Where a robot's flapping fin meets its root bar, three pairs of these parts, one above and one below the fin plate, join the flat plate to the upright face of the bar. From the corner between plate and bar, the bar has two M3 threads 11 mm up and the plate two M4 clearance holes 13 mm out, both pairs 20 mm apart; neighbouring pairs stand as close as 36 mm between centres. The root bends with up to 20 N m, which comes to about 340 N of pull on one part and as much push on its partner, reversing at each beat in sea water; 60 a year.

Two faces at a right angle and two rows of holes describe a piece of angle. Stock 20 × 20 × 3 mm in aluminium 6063-T6 has legs long enough for holes at 11 and 13 mm, so the part is sawn, drilled and anodised, with no milling.

A length of 34 mm leaves 2 mm to the next one at 36 mm spacing. It gives the holes, 20 mm apart, 7 mm to each end.

The pull runs along one leg and turns up the other to its screws, some 9.5 mm away. At that row the section is (34 − 2 × 3.4) × 3²/6 = 41 mm³, so 340 N gives about 79 MPa, well below the alloy's yield; its life under reversals in sea water is to be tested.

The leg on the bar has 3.4 mm holes and the leg on the plate 4.5 mm holes. The part is symmetrical end to end, so one kind serves above and below.

CAD program (CadQuery, mm):

```python
"""Plate bracket."""

import cadquery as cq

BRACKET_L, BRACKET_PITCH, BRACKET_HOLE = 34, 20, 13
CLEAR = {3: 3.4, 4: 4.5, 5: 5.5, 6: 6.6}


def make_plate_bracket():
    """A length of 20 x 20 x 3 angle."""
    bracket = (
        cq.Workplane("YZ")
        .workplane(offset=-BRACKET_L / 2)
        .polyline([(0, 0), (20, 0), (20, 3), (3, 3), (3, 20), (0, 20)])
        .close()
        .extrude(BRACKET_L)
    )
    base_holes = (
        cq.Workplane("XY")
        .pushPoints([(s * BRACKET_PITCH / 2, BRACKET_HOLE) for s in (-1, 1)])
        .circle(CLEAR[4] / 2)
        .extrude(3)
    )
    wall_holes = (
        cq.Workplane("XZ")
        .pushPoints([(s * BRACKET_PITCH / 2, BRACKET_HOLE - 2) for s in (-1, 1)])
        .circle(CLEAR[3] / 2)
        .extrude(-3)
    )
    return bracket.cut(base_holes).cut(wall_holes)


result = make_plate_bracket()
```
